The robot's face needs a dark front panel; 800 a year. It lies in a recess of the front cover, 3 mm deep and flat. Datum: the middle of the recess's lower edge, u sideways, v up.

The recess is 285 mm wide at the bottom, 261 mm at the top and 231 mm high. Two light plates, each with its circuit board and lead, are bonded to the panel's back, centred at u ±69, v 118. Each has 72 round pegs, 6.6 mm across, at 10 mm pitch: 8 columns by 10 rows, without the corners and without the four just above the centre. A camera of 90 × 25 mm looks out at v 190. A camera housing 122 mm wide covers the top middle, from v 214 up.

The cover's own screws lie behind the panel, so a technician must get it off without damage. In the recess floor, 10 mm magnets sit at u ±85, v 16 and 208, with 2 mm of depth left above them.

This is a flat sheet with nearly 150 openings, so I laser-cut it from 3 mm dark acrylic. The sheet fills the recess flush, and at 800 a year it needs no mould.

The outline tapers from 284 to 260 mm over a height of 230 mm, which leaves a narrow gap all round. The peg holes are 7 mm, 0.2 mm clear on each side, with 3 mm of dark sheet between them, so each dot shows separately.

The camera gets an opening of 91 × 26 mm. It is open and not covered, because the dark sheet would dim the picture. A notch 124 mm wide clears the housing at the top.

No screws show. The back stays flat at the four magnet places, so that matching 10 × 2 mm magnets can be bonded there. They drop into the remaining depth and locate the panel, which comes off with a suction cup. The light plates come with it, so their leads are unplugged before it is taken away.

The model, in CadQuery:

```python
"""Face window. Here v is 4 mm more than in the brief: the panel's lower edge lies at v = 4. The back is z = 0."""

import cadquery as cq

WALL = 3  # every cover
GAP = 1  # between covers
SHELL_LOW = 315
SIDES = (-1, 1)


def centred(w, h, r, centre=(0, 0)):
    return cq.Workplane("XY").center(*centre).rect(w, h).extrude(WALL).edges("|Z").fillet(r)


WINDOW = [(-142, 4, 5), (142, 4, 5), (130, 234, 8), (-130, 234, 8)]  # u, v and radius of each corner
EYE_X = 69
EYE_V = 122
DOT_PITCH = 10
DOT_D = 7
LEDS = [((i - 3.5) * DOT_PITCH, (j - 4.5) * DOT_PITCH) for j in range(10) for i in range(8) if not (i in (0, 7) and j in (0, 9))]
DOTS = [(u, v) for u, v in LEDS if not (abs(u) < DOT_PITCH and 0 < v < 2 * DOT_PITCH)]  # the pupil stays dark
CAMERA = (90, 25, 25)
FACE_CAMERA_V = 194
POD = (122, 50, 27)
BROW_LOW = 532

dots = (
    cq.Workplane("XY")
    .pushPoints([(s * EYE_X + u, EYE_V + v) for s in SIDES for u, v in DOTS])
    .circle(DOT_D / 2)
    .extrude(WALL)
)

window = (
    cq.Workplane("XY")
    .polyline([(u, v) for u, v, _ in WINDOW])
    .close()
    .extrude(WALL)
    .edges("|Z").edges("<Y").fillet(WINDOW[0][2])
    .edges("|Z").edges(">Y").fillet(WINDOW[2][2])
    .cut(centred(POD[0] + 2 * GAP, 100, 4, (0, BROW_LOW - SHELL_LOW + 50)))
    .cut(centred(CAMERA[0] + GAP, CAMERA[1] + GAP, 6, (0, FACE_CAMERA_V)))
    .cut(dots)
)

result = window
```
